- Short cross member in a welded trolley frame. It joins two parallel rails, so that they don't twist separately.
- The rails are steel square tubes, 80 mm high. Their facing sides are 155 mm apart.
- Top and bottom should be flush with the rails. Both ends are welded all round.
- The wheels stand under the outer rail, while the load enters 190 mm further in. The cross member may see up to 250 N m of bending.
- Workshop floors; the frame is coated after welding.
- Eight a year.

Flush faces and a weld all round call for the same section height as the rails, so this is 80 × 80 mm square tube, sawn square to 155 mm. When one rail tries to twist, it bends the cross member. A flat bar laid between the rails would give way easily; a tube of their full height is stiff.

A 3 mm wall is thick enough to weld without burning through. Its section modulus is about 22,000 mm³, so 250 N m gives 11 MPa. Stiffness and weldability set the wall, not strength.

Once both ends are welded the tube is sealed. A 6 mm hole in the middle of the underside lets hot air escape while the last weld closes and while the coating is cured. Facing down, it doesn't collect water. Sawing needs no fixture beyond a length stop, and mild steel matches the rails.

The part in CadQuery (millimetres):

```python
"""Tie tube."""

import cadquery as cq

TUBE, TUBE_WALL, TUBE_ROUND = 80, 3, 6
OUTER_Y = 900
INNER_Y = 665
CROSS_X = 830
TUBES = {"Side tube": 2 * CROSS_X + TUBE, "End tube": 2 * OUTER_Y - TUBE, "Inner tube": 2 * CROSS_X - TUBE, "Tie tube": OUTER_Y - INNER_Y - TUBE}

name = "Tie tube"

inside = (
    cq.Workplane("XY")
    .box(TUBES[name], TUBE - 2 * TUBE_WALL, TUBE - 2 * TUBE_WALL)
    .edges("|X")
    .fillet(TUBE_ROUND - TUBE_WALL)
)
vent = cq.Workplane("XY", origin=(0, 0, -TUBE / 2)).circle(6 / 2).extrude(TUBE_WALL)

result = (
    cq.Workplane("XY")
    .box(TUBES[name], TUBE, TUBE)
    .edges("|X")
    .fillet(TUBE_ROUND)
    .cut(inside)
    .cut(vent)
)
```
